Behind each shoulder of a load-bearing exoskeleton, two links fold like a door hinge so that the arm can follow the wearer. This is the outer link. Datum: its first upright pivot; the second is parallel, 135 mm away.

- First pivot: sits in a fork gap of 46.15 mm on a 12 mm pin, with two bushes of 14 mm outside, 20 mm flanges 1 mm thick. It folds from 10 to 160 degrees, where 0 is in line. A stop with an 8 mm pad stands 16 mm from the axis.
- When folded, the inner link lies 20 degrees from this one. It is 14 mm thick, widening to 32 at its fork.
- Second pivot: holds a tongue 44 mm high and 18 mm in radius, with the same bushes. Its pin has a 58.55 mm shank, and a 5 mm stop pin stands 16 mm toward this link.
- Load: 98 N m about any level axis.
- 20 a year.

Stiffness against 98 N m calls for height, so tongue and web are 44 mm high. Two windows of 33 x 22 mm leave an upper and a lower flange 11 mm high, 33 mm apart. The web is 14 mm thick near the fork and thins toward the tongue; at the first window the flanges are 11 x 13 mm. In bending each takes 98 / 0.033 = 3 kN, or 21 MPa. In twist that force bends it across the window: 3,000 x 16.5 / 310 = 160 MPa. So it is milled from 7075-T6.

A straight web would strike the inner link. Folded to 160 degrees, the two centre lines are only 12 mm apart at 35 mm from the pivot, less than two half thicknesses. So the web leaves the tongue 12.5 mm off its middle, on the side away from the inner link, and runs back to the centre at the fork.

The tongue has one 14 mm bore for both bushes and an arc notch for the padded stop. The fork is 58.55 mm high with a 46.15 mm gap, and its mouth is flared to lead the flanges in.

CAD program (CadQuery, mm):

```python
"""Outer girdle link."""

import math
import cadquery as cq

GIRDLE_LINK = 135
RANGES = {"girdle": (0, 90), "girdle fold": (10, 160), "swivel": (-140, 50), "abduction": (-30, 90), "shoulder": (-35, 135), "elbow": (0, 118),
          "hip abduction": (-12, 20), "hip": (-30, 120), "hip rotation": (-25, 25), "knee": (0, 120), "ankle": (-35, 35), "ankle roll": (-20, 20)}
LEAD_IN = 0.4  # of milled bores and plugs
PIN_D = 12
BUSH_D = 14
BUSH_WALL = 1
TONGUE_R = 23
FORK_PLAY = 2 * BUSH_WALL + 0.15
FORK_W = 28.55
EAR_R = 16
THROAT_R = 6.5
WIDE = dict(size="Wide", bush=12, tongue=44, rim=18, throat=26.5, fork=FORK_W + 30, stop=60, stop_at=16)
STOP_D = 5
STOP_PAD = 8
STOP_PLAY = 0.3
DOWEL_TIGHT = STOP_D - 0.02
FORK_MOUTH = (2.5, 0.6)
GIRDLE_WEB = 14
GIRDLE_ROOT = 35
GIRDLE_WAIST = 42
GIRDLE_NECK_R = 10
GIRDLE_WINDOW, GIRDLE_WINDOWS, GIRDLE_CRANK = (33, 22), (39.5, 79.5), 12.5  # the outer link is cranked, so that it folds close to the inner one


def polar(radius, angle):
    return radius * math.cos(math.radians(angle)), radius * math.sin(math.radians(angle))


def stop_notch(radius, pin_d, first, last, depth):
    """The arc in which a stop pin travels from one angle to the other."""
    spare = math.degrees(STOP_PLAY / radius)
    first, last = first + spare, last - spare
    middle = (first + last) / 2
    r = pin_d / 2 + STOP_PLAY
    (x1, y1), (dx1, dy1) = polar(radius, first), polar(r, first - 90)
    (x2, y2), (dx2, dy2) = polar(radius, last), polar(r, last + 90)
    return (
        cq.Workplane("XY")
        .moveTo(*polar(radius + r, first))
        .threePointArc(polar(radius + r, middle), polar(radius + r, last))
        .threePointArc((x2 + dx2, y2 + dy2), polar(radius - r, last))
        .threePointArc(polar(radius - r, middle), polar(radius - r, first))
        .threePointArc((x1 + dx1, y1 + dy1), polar(radius + r, first))
        .close()
        .extrude(depth, both=True)
    )


FLARE_R = 14
low = -RANGES["girdle fold"][1]
high = -RANGES["girdle fold"][0]
crank = GIRDLE_CRANK

web, waist, (ear_x, ear_y), rim = GIRDLE_WEB / 2, GIRDLE_LINK - GIRDLE_WAIST, polar(EAR_R, 102), WIDE["rim"]
aside = crank * GIRDLE_WAIST / GIRDLE_LINK
back = polar(rim, 90 - math.degrees(crank / GIRDLE_LINK))
fork, tongue = WIDE["fork"], WIDE["tongue"]

# plan of the link
disc = cq.Workplane(cq.Plane((0, 0, -fork / 2), (-1, 0, 0), (0, 0, 1))).circle(rim).extrude(fork)
ear = cq.Workplane("XY", origin=(GIRDLE_LINK, 0, -fork / 2)).circle(EAR_R).extrude(fork)
link = (
    cq.Workplane("XY", origin=(0, 0, -fork / 2))
    .polyline([(0, crank - web), (waist, aside - web), (GIRDLE_LINK + ear_x, -ear_y),
               (GIRDLE_LINK + ear_x, ear_y), (waist, aside + web), back])
    .close()
    .extrude(fork)
    .edges("|Z")
    .edges(cq.selectors.BoxSelector((waist - 1, -rim, -fork), (waist + 1, rim, fork)))
    .fillet(FLARE_R)
    .union(disc)
    .edges("|Z")
    .edges(cq.selectors.BoxSelector((rim / 2, -rim, -fork), (rim, rim, fork)))
    .fillet(GIRDLE_NECK_R)
    .union(ear)
)

# tongue thickness, up to the root of the fork
link = link.cut(
    cq.Workplane("XZ")
    .pushPoints([(GIRDLE_LINK / 2 - GIRDLE_ROOT, s * tongue) for s in (-1, 1)])
    .box(GIRDLE_LINK, tongue, 3 * rim)
)

# windows
link = link.cut(
    cq.Workplane("XY")
    .pushPoints([(x, 0) for x in GIRDLE_WINDOWS])
    .box(GIRDLE_WINDOW[0], 2 * rim, GIRDLE_WINDOW[1])
    .edges("|Y")
    .fillet(THROAT_R)
)

# gap, pin hole and stop pin hole of the fork
half = (tongue + FORK_PLAY) / 2
gap = (
    cq.Workplane("XY", origin=(GIRDLE_LINK, 0, 0))
    .box(2 * WIDE["throat"], 4 * TONGUE_R, 2 * half)
    .edges("|Y")
    .fillet(THROAT_R)
)
mouth = (
    cq.Workplane("XZ", origin=(GIRDLE_LINK, 0, 0))
    .polyline([(EAR_R - FORK_MOUTH[0], -half), (EAR_R + FORK_MOUTH[0], -half - 2 * FORK_MOUTH[1]),
               (EAR_R + FORK_MOUTH[0], half + 2 * FORK_MOUTH[1]), (EAR_R - FORK_MOUTH[0], half)])
    .close()
    .extrude(2 * TONGUE_R, both=True)
)  # lead-in
link = (
    link.cut(gap)
    .cut(mouth)
    .copyWorkplane(cq.Workplane("XY", origin=(GIRDLE_LINK, 0, fork / 2)))
    .cskHole(PIN_D, PIN_D + 2 * LEAD_IN, 90)
    .copyWorkplane(cq.Workplane("XY", origin=(GIRDLE_LINK - WIDE["stop_at"], 0, fork / 2)))
    .cskHole(DOWEL_TIGHT, DOWEL_TIGHT + 2 * LEAD_IN, 90)
)

# the stop notch of the tongue, and the bore for both bushes
link = (
    link.cut(stop_notch(WIDE["stop_at"], STOP_PAD, 180 - high, 180 - low, tongue))
    .copyWorkplane(cq.Workplane("XY", origin=(0, 0, tongue / 2)))
    .hole(BUSH_D)
    .edges("%CIRCLE")
    .edges(cq.selectors.BoxSelector((-BUSH_D, -BUSH_D, -tongue), (BUSH_D / 2 + 1, BUSH_D / 2 + 1, tongue), boundingbox=True))
    .edges(cq.selectors.RadiusNthSelector(0))
    .chamfer(BUSH_WALL)
)

result = link
```
